Support the drive board, output encoder head and cable tube bearing at the rear of a joint actuator. Distances run rearward from the wall it seats on.

- Wall: 88 mm recess. Four M3 screws on a 102 mm circle, from 45°; a 3 mm dowel at 22.5° stands 2 mm out. The arm's bore is 111 mm.
- Bearing: 17 x 26 x 5, from 6 to 11 mm, kept from moving rearward.
- Encoder head: seats at 5 mm, facing forward; M2 on 55 mm at -12° and 40°.
- Board: 83 x 1.6 mm, underside at 12 mm, four M2.5 on 76 mm from 45°. Low parts hang below it. Its heat arises at 145° to 215°, 21 to 34 mm from the axis.
- Leads rise 39.5 mm from the axis, at 243° to 252°, 293° to 300°, and ±14°. Their plugs, up to 11.8 x 4.6 mm, must pass with them.
- Cover: 92 mm bore, seats at 4 mm; six radial M2 at 11 mm, from 24°.
- Build rate: 800 a year.

A single piece of 6061-T6 can hold the board and also spread its heat into the case. I turn the pilot and bearing seat in one chucking, then mill the rest.

A 3.5 mm web crosses the ring. The encoder head screws to its front. Behind it a 3.5 mm deep trough gives the board's low parts room, and a heat pad fills the gap under the hot ones. Six lugs support the board: four carry its screws, and two more lie at 90° and 270°, against the push of plugs.

The central hub is 30 mm across. A 1 mm lip stops the bearing's outer ring from creeping rearward when the aluminium warms and its fit eases.

Three curved slots, 6 mm wide, pass the leads and leave web between them. The 110.8 mm band clears the arm's bore. Behind it a 91.94 mm rim centres the cover and holds its radial threads. The dowel hole is blind, which shuts the pin in.

CAD program (CadQuery, mm):

```python
"""Carrier. Its web holds the tube's bearing, the output's read head and the drive board, and draws off the board's heat.

z = 0 is the pilot's front end, 1.5 mm ahead of the face of the wall it seats on, and z runs rearward.
Stations (..._AT and ..._END) run rearward along the actuator's axis; that face is at station 101.
"""

import math
import cadquery as cq

PILOT = 0.03  # play of a spigot, taken off the shaft
CLOCKING = 0.1  # play round a dowel that only clocks a piece, which its spigot centres
GRIP = 0.01  # k5 journals and N7 seats of ball bearings
EDGE, LEAD = 0.3, 0.5  # broken edge, lead-in chamfer
CLEAR = {2: 2.4, 2.5: 2.9, 3: 3.4, 4: 4.5, 6: 6.6}
SUNK_HEAD = 2.24  # head diameter over thread diameter
SINK = 0.05  # countersunk heads lie this far under the face
DRILL_POINT = 140
BODY_D = 111  # the arm's bore, H7
BAND_D, BAND_L = BODY_D - 0.2, 4  # the band passes freely through that bore
COVER_D = 96
COVER_WALL = 2
BARREL_END = 97
COVER_AT = BARREL_END + 2 * BAND_L


def spaced(count, first=0):
    """Angles evenly spaced round the axis."""
    return [first + 360 * k / count for k in range(count)]


RING_PCD = 102
COVER_SCREW_AT, COVER_ANGLES = 112, spaced(6, 24)
CARRIER_ANGLES = spaced(4, 45)
REAR_PIN_ANGLE = 22.5
REAR_PIN_DEPTH = 6  # half the 12 mm pin; the other half passes the 4 mm wall and stands 2 mm out
BOARD_PCD, BOARD_ANGLES = 76, spaced(4, 45)
B6803 = (17, 26, 5)
TUBE_BEARING_AT = 107
RECESS_D = 88
CARRIER_PILOT_L, CARRIER_BORE, RIM_END = 1.5, 84, 115.5  # the rim ends below the plugs' wires
WEB_AT, WEB_L, LEDGE_AT, CARRIER_HUB_D = 106, 3.5, 113, 30
TROUGH_D, LUG_W, LUG_R, REST_ANGLES = 83.6, 5.5, 3.2, [90, 270]  # the board lies on a lug at each screw, and on two more beside its sockets
CARRIER_AT = COVER_AT - BAND_L - CARRIER_PILOT_L
COVER_BORE = COVER_D - 2 * COVER_WALL
HEAD_PCD = 55
HEAD_SCREW_ANGLE = 26
OUTPUT_HEAD_ANGLE = 14
WAY_R, WAY_W = 39.5, 6  # the leads' radius; the slots let the plugs through
CARRIER_WAY_R = WAY_R - 1
BRAKE_WAY, PHASE_WAY, ENCODER_WAY = (240, 255), (285, 300), (-19, 19)  # from and to, in degrees
CARRIER_WAYS = (BRAKE_WAY, PHASE_WAY, ENCODER_WAY)


def polar(radius, angle):
    return radius * math.cos(math.radians(angle)), radius * math.sin(math.radians(angle))


def outline(corners):
    """The (radius, z) points of a half section given as (diameter, z) or (diameter, z, chamfer) corners."""
    points = [(c[0] / 2, c[1]) for c in corners]
    out = []
    for k, (corner, p) in enumerate(zip(corners, points)):
        if len(corner) == 2:
            out.append(p)
            continue
        for q in (points[k - 1], points[(k + 1) % len(points)]):
            share = corner[2] / math.dist(p, q)
            out.append((p[0] + (q[0] - p[0]) * share, p[1] + (q[1] - p[1]) * share))
    return out


def turned(corners, z):
    """A half section turned round the axis, its own zero moved to z."""
    return cq.Workplane("XZ", origin=(0, 0, z)).polyline(outline(corners)).close().revolve(360, (0, 0, 0), (0, 1, 0))


def sunk_holes(body, d, mouth, circle, angles, z):
    """Through holes on a pitch circle, drilled forward from the face at z, with a 90 degree chamfer or countersink."""
    face = cq.Workplane("XY", origin=(0, 0, z))
    return body.copyWorkplane(face).pushPoints([polar(circle / 2, a) for a in angles]).cskHole(d, mouth, 90)


def cable_way(radius, start, end, z):
    """A curved slot for leads."""
    inner, outer, middle = radius - WAY_W / 2, radius + WAY_W / 2, (start + end) / 2
    return (
        cq.Workplane("XY", origin=(0, 0, z))
        .moveTo(*polar(inner, start))
        .threePointArc(polar(inner, middle), polar(inner, end))
        .tangentArcPoint(polar(outer, end), relative=False)
        .threePointArc(polar(outer, middle), polar(outer, start))
        .tangentArcPoint(polar(inner, start), relative=False)
        .close()
        .extrude(WEB_L)
    )


def head_angles(middle):
    return [middle - HEAD_SCREW_ANGLE, middle + HEAD_SCREW_ANGLE]


CARRIER_WEB, CARRIER_FLOOR, CARRIER_LEDGE = WEB_AT - CARRIER_AT, WEB_AT + WEB_L - CARRIER_AT, LEDGE_AT - CARRIER_AT
TUBE_BEARING_END = TUBE_BEARING_AT + B6803[2]
CARRIER = [
    (CARRIER_BORE, CARRIER_AT, EDGE), (RECESS_D - PILOT, CARRIER_AT, EDGE), (RECESS_D - PILOT, COVER_AT - BAND_L), (BAND_D, COVER_AT - BAND_L, EDGE),
    (BAND_D, COVER_AT, LEAD), (COVER_BORE - 2 * PILOT, COVER_AT), (COVER_BORE - 2 * PILOT, RIM_END, LEAD), (CARRIER_BORE, RIM_END, EDGE), (CARRIER_BORE, LEDGE_AT),
    (B6803[1] - 3, LEDGE_AT), (B6803[1] - 3, TUBE_BEARING_END), (B6803[1] - GRIP, TUBE_BEARING_END), (B6803[1] - GRIP, WEB_AT, LEAD), (CARRIER_BORE, WEB_AT)]


def trough():
    """The room under the board, with the lugs standing into it"""
    depth = CARRIER_LEDGE - CARRIER_FLOOR
    floor = cq.Workplane("XY", origin=(0, 0, CARRIER_FLOOR))
    room = floor.circle(TROUGH_D / 2).circle(CARRIER_HUB_D / 2).extrude(depth)
    lug = floor.center(BOARD_PCD / 2 + LUG_W / 2, 0).slot2D(2 * LUG_W, LUG_W).extrude(depth)
    for a in BOARD_ANGLES + REST_ANGLES:
        room = room.cut(lug.rotate((0, 0, 0), (0, 0, 1), a))
    return (
        room.edges("|Z")
        .filter(lambda e: math.hypot(e.Center().x, e.Center().y) > TROUGH_D / 2 - 0.01 and abs(e.Center().y) > 1)
        .fillet(LUG_R)
    )


part = turned(CARRIER, -CARRIER_AT).cut(trough())
for way in CARRIER_WAYS:
    part = part.cut(cable_way(CARRIER_WAY_R, *way, CARRIER_WEB))

part = sunk_holes(part, CLEAR[3], SUNK_HEAD * 3 + 2 * SINK, RING_PCD, CARRIER_ANGLES, CARRIER_PILOT_L + BAND_L)
part = sunk_holes(part, 2.5, 2.7, BOARD_PCD, BOARD_ANGLES, CARRIER_LEDGE)
part = sunk_holes(part, 2, 2.2, HEAD_PCD, head_angles(OUTPUT_HEAD_ANGLE), CARRIER_FLOOR)

# blind, so that it shuts the pin in
pin_d, pin_depth = 3 + CLOCKING, REAR_PIN_DEPTH - BAND_L + EDGE
pin_point = pin_d / 2 / math.tan(math.radians(DRILL_POINT / 2))
pin_hole = turned([(0, 0), (pin_d + 2 * EDGE, 0), (pin_d, EDGE), (pin_d, pin_depth), (0, pin_depth + pin_point)], CARRIER_PILOT_L)
part = part.cut(pin_hole.translate((*polar(RING_PCD / 2, REAR_PIN_ANGLE), 0)))

# the cover's screws, tapped toward the axis through the rim
screw_z = COVER_SCREW_AT - CARRIER_AT
screw_from, screw_to = (TROUGH_D - 3) / 2 - 0.5, COVER_BORE / 2 + 0.5
side_hole = (
    cq.Workplane("YZ", origin=(screw_from, 0, screw_z))
    .circle(2 / 2)
    .extrude(screw_to - screw_from)
    .rotate((0, 0, screw_z), (1, 0, screw_z), 45)
)
for a in COVER_ANGLES:
    part = part.cut(side_hole.rotate((0, 0, 0), (0, 0, 1), a))

result = part
```
